A circuit board on top of a multirotor's hub plate is covered by a plastic hood. Its leads come up through two open slots in the plate. This part seals hood and slots against rain. Datum: the centre of the hood, on the plate.

- Hood: rim 140 × 144 mm outside, 2 mm wide; screwed down, it stops 2.5 mm above the plate. Its screw lugs start at y = ±73.
- Slots: 12 × 130 mm, centred at x = ±60.
- Leads: 18 round cables of 4 mm. Nine pass at each slot, at y = -56, -46, -36, -26, -16, 16, 26, 36 and 46.
- Board spacers: hexagons 5.5 mm across flats, on the plate at (±44, ±59); the board is 6 mm up.
- Vibration in flight must not chafe the leads.
- One per craft, 40 a year.

A ring under the rim would leave the slots open, so I make one full sheet that does both jobs. It is 3 mm EPDM, which stands up to weather. The hood stops at 2.5 mm and squeezes it by 0.5 mm, a sixth of its thickness, and 3 mm still fits under the board.

The sheet is 141 × 145 mm, half a millimetre past the rim all round, so a slightly shifted hood still lands on rubber. Its edge stays 0.5 mm short of the lugs.

Each lead has a hole of its own, 3.8 mm for a 4 mm cable. The rubber grips it, which seals the hole and keeps the lead off the slot's metal edge. The price is that a lead must be threaded before its plug goes on. Four 7 mm holes clear the spacers, so these stand on the plate and not on rubber.

A laser cuts it all from sheet, without a die.

CAD program (build123d, mm):

```python
"""Hood gasket. Shuts the slots in the plate. Each lead is pushed through a hole a little smaller than itself, which seals and holds it."""

from build123d import *

FOUR = [(-1, -1), (1, -1), (1, 1), (-1, 1)]
THIN_CABLE = 4
LINK_SCREW = (44, 59)
DROP_X = 60
LINK_SOCKETS = {"front right upper": (1, -26), "front right lower": (1, -36), "rear right upper": (1, 36), "rear right lower": (1, 26),
                "front left upper": (-1, -36), "front left lower": (-1, -26), "rear left upper": (-1, 26), "rear left lower": (-1, 36),
                "right inner pack": (1, -16), "right outer pack": (1, 16), "left inner pack": (-1, 16), "left outer pack": (-1, -16),
                "right lamp": (1, -46), "left lamp": (-1, -46), "right console": (1, -56), "left console": (-1, -56), "radar": (1, 46), "mast": (-1, 46)}  # side, y
HOOD = (140, 144, 48)
GASKET_T = 3


def corners_of(size):
    return [(i * size[0], j * size[1]) for i, j in FOUR]


with BuildPart() as part:
    with BuildSketch():
        RectangleRounded(HOOD[0] + 1, HOOD[1] + 1, 6)
        with Locations(*[(side * DROP_X, y) for side, y in LINK_SOCKETS.values()]):
            Circle(THIN_CABLE / 2 - 0.1, mode=Mode.SUBTRACT)
        with Locations(*corners_of(LINK_SCREW)):
            Circle(3.5, mode=Mode.SUBTRACT)
    extrude(amount=GASKET_T)

result = part.part
```
